Where the aileron is cut out of a survey drone's wing, the two thin skins are left with an open rear edge. Something must tie them together there and close the wing box.

The datum is the wing's leading edge line at station 0, 644 mm out from the aircraft's middle; x runs aft from it.

- The hinge line passes x 175 at the inner end and runs 12 mm forward over its 508 mm length.
- The aileron's nose and its horn swing ±20° behind that line.
- The hinge is an aramid strip 12 mm wide and 0.5 mm thick, bonded inside the lower skin. It reaches 6 mm ahead of the hinge line.
- Skins: formed ASA, 1.15 mm thick. Just ahead of the hinge line their inner faces are about 13.5 mm apart inboard and 11.4 mm outboard.
- Closing ribs 2 mm thick meet the part from behind at both ends of the aileron.
- The skins grow by nearly 4 mm a metre over a 40 K range.
- Light weight matters; damp air reaches the part. 300 a year.

Two skins with a free edge can slide over each other and flutter. A shear web between them closes the box, and it only has to be stiff in its own plane. ASA sheet, 2 mm thick, does that at about 13 g and gives a glue face on each edge. In shear it is about as stiff as birch plywood. It is routed from sheet and needs no varnish against damp.

The web stands 8 mm ahead of the hinge line, clear of the moving parts, and runs parallel to it. Its rear face clears the hinge strip by 1 mm. It is 512 mm long, 2 mm past the hinge line at each end, so the closing ribs can butt against it.

Its height tapers with the wing. The lower edge leaves 0.2 mm for glue and the upper one 0.11 mm, because the upper skin slopes away from the square edge and opens the joint on one side. The glue is an elastic polyurethane with a fillet on each side, but it is too thin to let the skins grow past a web that doesn't. Left free, over 40 K they would move about 0.9 mm past a plywood web at each end, which is 4 to 8 times the glue's thickness, so the joint could tear from its ends. That is why the web is ASA, which grows with the skins, though plywood would save about 5 g a web.

The model, in CadQuery:

```python
"""Aileron web, drawn flat: x runs outward along it from its inner end, y up from the wing's chord plane, z aft through its thickness.

The origin lies 167.5 aft of the leading edge at station 0. In the wing's figures below, x runs aft from the aircraft's nose and y outward from its middle."""

import math
import cadquery as cq

OUTER_WALL = 1.15
BOND = 0.09  # glue line; each moulded half stops this far short of its parting plane
FIT = 0.2  # glue line between a skin and what is bonded into it
PLATE = 2  # ASA sheet, which grows with the skins
WING_THICK = 0.12
WING_CAMBER = 0.02  # low, so that both skins draw from one flat parting plane; at 14 kg it stalls near 19 m/s
EDGE = 0.8  # half thickness of the trailing edges
BOOM_Y = 408
STUB = 17
TIP_Y = 1170
PLAN = [(BOOM_Y + STUB, 367, 614), (TIP_Y, 403, 585)]
AILERON = ((553, 646), (541, 1154))


def steps(a, b, count):
    return [a + (b - a) * k / count for k in range(count + 1)]


def wing_row(y):
    """Leading edge, trailing edge, thickness and camber of the section at y."""
    (y0, lead0, trail0), (y1, lead1, trail1) = PLAN
    t = (y - y0) / (y1 - y0)
    lead, trail = lead0 + t * (lead1 - lead0), trail0 + t * (trail1 - trail0)
    return lead, trail, WING_THICK * (trail - lead), WING_CAMBER * (trail - lead)


def level(x, y, side, inset):
    """z of the upper (side 1) or lower (-1) skin of a four-digit NACA section, inset square to it."""
    found = []
    for a in steps(-1.2, 1.2, 8):
        lead, trail, thick, camber = wing_row(y + inset * math.sin(a))
        for b in steps(-math.pi / 2, math.pi / 2, 16):
            u = min(max((x + inset * math.cos(a) * math.sin(b) - lead) / (trail - lead), 0), 1)
            half = 5 * (0.2969 * u ** 0.5 - 0.126 * u - 0.3516 * u ** 2 + 0.2843 * u ** 3 - 0.1036 * u ** 4) * (thick - EDGE) + EDGE * (u - u ** 100) ** 0.5
            arch = camber * (1 - ((u - 0.4) / (0.4 if u < 0.4 else 0.6)) ** 2)
            found.append(half + side * arch - inset * math.cos(a) * math.cos(b))
    return side * min(found)


def hinge_x(y):
    inner, outer = AILERON
    return inner[0] + (outer[0] - inner[0]) * (y - inner[1]) / (outer[1] - inner[1])


REAR_WEB = 8  # the rear webs stand this far ahead of the hinges


def web_place(a, b):
    """A web from a to b (x, y): its x runs along it, its y is the wing's z."""
    along = cq.Vector(*b) - cq.Vector(*a)
    return cq.Plane(cq.Vector(*a), along, along.cross(cq.Vector(0, 0, 1)))


def web(a, b, wall, thickness=PLATE, top_gap=FIT):
    """A shear web that stands between the skins"""
    place, length = web_place(a, b), math.dist(a, b)

    def corner(u, side):
        inset = wall + (top_gap if side > 0 else FIT)
        points = [place.toWorldCoords((u, 0, d)) for d in (-thickness / 2, thickness / 2)]
        return u, side * min(side * level(p.x, p.y, side, inset) for p in points)

    outline = [corner(0, -1), corner(length, -1), corner(length, 1), corner(0, 1)]
    return cq.Workplane("XY").polyline(outline).close().extrude(thickness / 2, both=True)


def rear_web_line():
    inner, outer = AILERON
    return [(hinge_x(y) - REAR_WEB, y) for y in (inner[1] - 2, outer[1] + 2)]


def make_aileron_web():
    return web(*rear_web_line(), OUTER_WALL, top_gap=FIT - BOND)  # the upper skin slopes away from its square edge


result = make_aileron_web()
```
